- The part closes the top of a flying toy tarantula and gives it abdomen, thorax, jaws and feelers, under short black fur.
- Datum in mm: floor z = 0, middle plane x = 0, head toward -y.
- The lower shell meets it at z = 18. Thorax there: 34 wide, y = -34 to 7.5. Abdomen: 46 wide, to y = 49.8.
- Screws of 1.4 mm come up from the lower shell at (±6.2, -28) and (±10.5, 40.3). Their seats meet this part at z = 19 and z = 23, and 2.9 mm of thread stands beyond.
- Eight furred legs, about 8 wide and 5 deep, enter at (±16.1, -22.7), (±17.2, -12.8), (±16.5, -4.3) and (±11.5, 2.3). They are fitted first.
- Inside, leg screws reach z = 24.6 and an aerial z = 30.5, between y = 18 and 39.
- Propellers sweep above it, down to z = 41.
- Needed: 50,000 a year.

Since the legs are already in place, this shell must come straight down over them. Its skirt therefore has eight arches, open at the bottom, which follow the legs with 0.6 mm left for fur.

I choose ABS, injection moulded with 1 mm walls and flocked. The swellings lean in by 2.5 degrees at the skirt, so the shell leaves a plain two-part mould.

The thorax rises 12 mm above the seam, clear of the leg screws. The abdomen rises 19 mm, to z = 37. That clears the aerial inside and leaves 4 mm under the blades.

Four bosses, 3 mm across at their ends, hang from the roof to meet the screws, so nothing shows from above. Their pilot holes narrow from 1.14 to 1.02 mm and run 6.8 mm deep, more than the thread needs. This cores the bosses nearly to the outer wall and keeps thick plastic from sinking there.

CAD program (build123d, mm):

```python
"""Upper shell."""

import functools
import math
from bisect import bisect
from itertools import accumulate
from typing import NamedTuple
from build123d import *

FLOCK_ROOM = 0.6  # left for each flocked face that passes another piece
WALL = 1
SHELL_DRAFT = 2.5
SEAM_Z = 18  # where the two shells meet


class Dome(NamedTuple):
    """A swelling of the body: half its outline at the seam, its crown, and (height, fullness) above and below the seam."""
    half: list
    crown_y: float
    upper: tuple
    lower: tuple


THORAX = Dome([(0, 7.5), (7.5, 6.3), (13, 2.3), (16.3, -4.5), (17.2, -13), (16.5, -21.5), (13.7, -28.7), (7.7, -32.9), (0, -34)], -13, (12, 2.7), (4.5, 3.2))
ABDOMEN = Dome([(0, 2), (4.2, 3.3), (8, 7), (11.6, 11.8), (14.6, 16), (18.4, 21.3), (21.7, 26.6), (22.9, 31.3), (21.4, 37.2), (17, 43.3), (9.3, 48.3), (0, 49.8)], 28, (19, 2), (10, 2.2))
EYES = Dome([(0, -24.2), (3.7, -25.3), (5.2, -28), (3.7, -30.9), (0, -32)], -28, (10.7, 4), ())  # the low mound at the front of the thorax
JAWS = Dome([(0, -25), (4, -26), (6.6, -29), (7.3, -33), (7.3, -36.5), (6.6, -39.3), (5.1, -41.3), (3.2, -42), (1.4, -41.7), (0, -41.4)], -34, (5.8, 2.8), (3.8, 2.8))
FEELER = Dome([(0, 8.5), (2.7, 7.3), (4.1, 4.2), (4.4, 0), (4.1, -4.3), (2.8, -7.4), (0, -8.5)], 0, (5, 2.2), (3, 2.2))
FEELER_AT, FEELER_SPLAY = (11.9, -35.8), 17.5


class Leg(NamedTuple):
    """A channel, open underneath. Rows along its rim: out from the middle plane, height, slope, width, depth, offset to the side."""
    rows: tuple
    pod: float = 0  # how far out its motor stands
    turn: float = 0  # its root is turned so far away from its neighbour's

    @property
    def root(self):
        return self.rows[0][0]


FRONT_ROTOR, REAR_ROTOR = (35, -33.5), (34, 33.5)
FRONT_HEADING, REAR_HEADING = -29.7, 54.2
MIDDLE_LINES = [(-11.1, -5.5), (-9.5, 17.5)]  # where a leg's line crosses the middle plane, and its heading
FRONT_LINE = (FRONT_ROTOR[1] - FRONT_ROTOR[0] * math.tan(math.radians(FRONT_HEADING)), FRONT_HEADING)
REAR_LINE = (REAR_ROTOR[1] - REAR_ROTOR[0] * math.tan(math.radians(REAR_HEADING)), REAR_HEADING)
ROOT_Z, ROOT_W, ROOT_H = 17, 7.6, 5
FRONT = Leg((
    (18.5, ROOT_Z, 47, ROOT_W, ROOT_H, 0),
    (26.3, 25.5, 42, 8.7, 4.7, 0),
    (36, 30.5, 11, 8.8, 4.5, 0),
    (45.5, 29.5, -26, 8.2, 4.6, 0),
    (54, 21.3, -54, 8, 4.3, 0),
    (61.7, 10, -53, 7.7, 3.8, 0),
    (68, 3.5, -36, 9.1, 3.4, 0),
    (78, 0, 0, 8.9, 3.1, 0),
    (84.3, 1.4, 23, 7, 2.8, 0),
    (89.8, 4.5, 33, 5.8, 2.6, 0),
), FRONT_ROTOR[0] / math.cos(math.radians(FRONT_HEADING)))
MIDDLE = Leg((
    (17.3, ROOT_Z, 44, ROOT_W, ROOT_H, 0),
    (27, 25.8, 39, 8.8, 4.7, 0),
    (37, 31.7, 17, 8.7, 4.3, 0),
    (47.5, 31.9, -20, 7.8, 4.5, 0),
    (58.3, 21.7, -55, 8.1, 4.4, 0),
    (65.4, 11, -54, 7.9, 3.8, 0),
    (72.5, 3.5, -36, 9.6, 3.4, 0),
    (83, 0, 0, 8.2, 3, 0),
    (88.2, 0.7, 15, 6.7, 2.8, 0),
    (93.3, 2.6, 24, 5.8, 2.6, 0),
))
REAR = Leg((
    (19.7, ROOT_Z, 41, ROOT_W, ROOT_H, 0),
    (32, 26.2, 29, 8.3, 4.7, 0),
    (47, 30.6, 6, 8.6, 4.4, 0),
    (62, 28.7, -24, 8.2, 4.6, 0),
    (71.3, 20.5, -54, 8, 4.3, 0.6),
    (77.5, 9.7, -58, 7.7, 3.8, 1.3),
    (82.7, 3.2, -38, 9.2, 3.4, 1.8),
    (91, 0, 0, 8.8, 3.1, 2.2),
    (96, 0.7, 16, 7.2, 2.8, 2.4),
    (101.3, 2.8, 26, 5.8, 2.6, 2.6),
), REAR_ROTOR[0] / math.cos(math.radians(REAR_HEADING)), 20)
LEG_SINK = 1  # the oval section's middle lies this far under the rim, which gives the flanks their draft
PILOT_D = 1.1
PILOT_L = 3.8
POST_D = 3
SHELL_SCREWS = [(side * x, y, z) for x, y, z in ((6.2, -28, 19), (10.5, 40.3, 23)) for side in (1, -1)]  # z: where the two bosses meet


def tan(degrees):
    return math.tan(math.radians(degrees))


def flow(marks, values, at):
    """A smooth curve through the values that never overshoots them."""
    rates = [(b - a) / (v - u) for a, b, u, v in zip(values, values[1:], marks, marks[1:])]
    slopes = [rates[0], *(2 * p * q / (p + q) if p * q > 0 else 0 for p, q in zip(rates, rates[1:])), rates[-1]]
    k = min(max(bisect(marks, at) - 1, 0), len(rates) - 1)
    step = marks[k + 1] - marks[k]
    t = (at - marks[k]) / step
    return (1 + 2 * t) * (1 - t) ** 2 * values[k] + t * t * (3 - 2 * t) * values[k + 1] + step * t * (1 - t) * ((1 - t) * slopes[k] - t * slopes[k + 1])


def peg(x, y, z0, z1, d, draft=0.5):
    """A round post or core pin from z0 to its tip at z1, where it is d across."""
    foot = d / 2 + abs(z1 - z0) * tan(draft)
    return Solid.make_cone(foot, d / 2, abs(z1 - z0), Plane((x, y, z0), z_dir=(0, 0, z1 - z0)))


def dome(form, way, wall=0.0):
    """One swelling above (way 1) or below (-1) the seam; with wall, the room inside it."""
    height, full = form.upper if way > 0 else form.lower
    height -= wall
    rim = Edge.make_spline([(x, y, 0) for x, y in form.half] + [(-x, y, 0) for x, y in form.half[-2:0:-1]], periodic=True)
    count = 20 if form in (FEELER, EYES) else 40
    crown = Vector(0, form.crown_y, 0)
    inward = Vector(0, 0, math.copysign(wall, form.half[0][1] - form.half[-1][1]))
    ring = [rim.position_at(u) + rim.tangent_at(u).cross(inward) - crown for u in ((k + 1) % count / count for k in range(count))]
    reach = sum(p.length for p in ring) / count
    turns = [k * math.pi / 2 / 600 for k in range(600)]
    fine = [(math.cos(t) ** (2 / full) * (1 - tan(SHELL_DRAFT) * height / reach * math.sin(t) ** (2 / full)), height * math.sin(t) ** (2 / full)) for t in turns]
    fine = [p for p in fine if p[0] > 0.03]
    run = [0, *accumulate(math.hypot((b[0] - a[0]) * reach, b[1] - a[1]) for a, b in zip(fine, fine[1:]))]
    levels = [[flow(run, column, run[-1] * (k / 15) ** 1.25) for column in zip(*fine)] for k in range(16)]
    return Solid.make_loft([Wire([Edge.make_spline([crown + p * size + Vector(0, 0, SEAM_Z + way * z) for p in ring], periodic=True, parameters=list(range(count + 1)))]) for size, z in levels])


@functools.cache
def body(way, wall=0.0):
    """Thorax, abdomen, jaws, feelers and eye mound on one side of the seam."""
    feeler = dome(FEELER, way, wall)
    feelers = [Location((side * FEELER_AT[0], FEELER_AT[1], 0), side * FEELER_SPLAY) * feeler for side in (1, -1)]
    return dome(THORAX, way, wall).fuse(dome(ABDOMEN, way, wall), dome(JAWS, way, wall), *feelers, *([dome(EYES, way, wall)] if way > 0 else []))


def leg_place(line, side):
    y, heading = line
    return Location((0, y, 0), heading if side > 0 else 180 - heading)


LINES = ((FRONT, FRONT_LINE), (MIDDLE, MIDDLE_LINES[0]), (MIDDLE, MIDDLE_LINES[1]), (REAR, REAR_LINE))
LEGS = [(leg, leg_place(line, side)) for leg, line in LINES for side in (1, -1)]


@functools.cache
def upper_arches():
    """The openings for the eight legs in the thorax's skirt."""
    return [place * channel(leg, [-4, -2, 0, 2, 4, 6], [-FLOCK_ROOM] * 6) for leg, place in LEGS]


@functools.cache
def upper_room():
    with BuildPart() as room:
        add(body(1, WALL))
        add([peg(x, y, SEAM_Z + ABDOMEN.upper[0], z, POST_D) for x, y, z in SHELL_SCREWS], mode=Mode.SUBTRACT)  # screw bosses
        add([peg(x, y, z - 1, z + PILOT_L + 3, PILOT_D - 0.08) for x, y, z in SHELL_SCREWS])  # cored nearly to the wall
    return room.part


def heading(degrees):
    return Vector(math.cos(math.radians(degrees)), 0, math.sin(math.radians(degrees)))


@functools.cache
def rim_line(leg):
    return Edge.make_spline([(s, 0, z) for s, z, *_ in leg.rows], [heading(row[2]) for row in leg.rows], scale=False)


def station(leg, along):
    """A point of the rim, so far along it from the root; the way it runs there; and the leg's width and depth."""
    rim = rim_line(leg)
    length, chords = rim.length, [0, *accumulate(math.dist(a[:2], b[:2]) for a, b in zip(leg.rows, leg.rows[1:]))]
    marks = [-10, *(c * length / chords[-1] for c in chords)]
    width, depth, aside = (flow(marks, [row[k] for row in (leg.rows[0], *leg.rows)], along) for k in (3, 4, 5))
    on = min(max(along, 0), length)
    way = rim.tangent_at(on / length)
    return rim.position_at(on / length) + way * (along - on) + Vector(0, aside, 0), way, width, depth


def channel(leg, distances, walls, sizes=None):
    """The leg's solid through half ovals square to its rim, each set in by its wall."""
    sections = []
    for along, wall, size in zip(distances, walls, sizes or [1] * len(distances)):
        at, way, width, depth = station(leg, along)
        up, across = Vector(-way.Z, 0, way.X), Vector(0, 1, 0)
        high = depth + LEG_SINK
        wide = width / 2 / math.sqrt(1 - (LEG_SINK / high) ** 2)
        high, wide = (high - wall) * size, (wide - wall) * size
        arch = [at + across * wide * math.cos(k * math.pi / 10) + up * (high * math.sin(k * math.pi / 10) - LEG_SINK) for k in range(11)]
        ends = [up * high * math.pi / 10, up * -high * math.pi / 10]
        sections.append(Wire([Edge.make_spline(arch, ends, parameters=list(range(11)), scale=False), Edge.make_line(arch[-1], arch[0])]))
    return Solid.make_loft(sections)


with BuildPart() as shell:
    add(body(1))
    add(upper_room(), mode=Mode.SUBTRACT)
    add(upper_arches(), mode=Mode.SUBTRACT)

result = shell.part
```
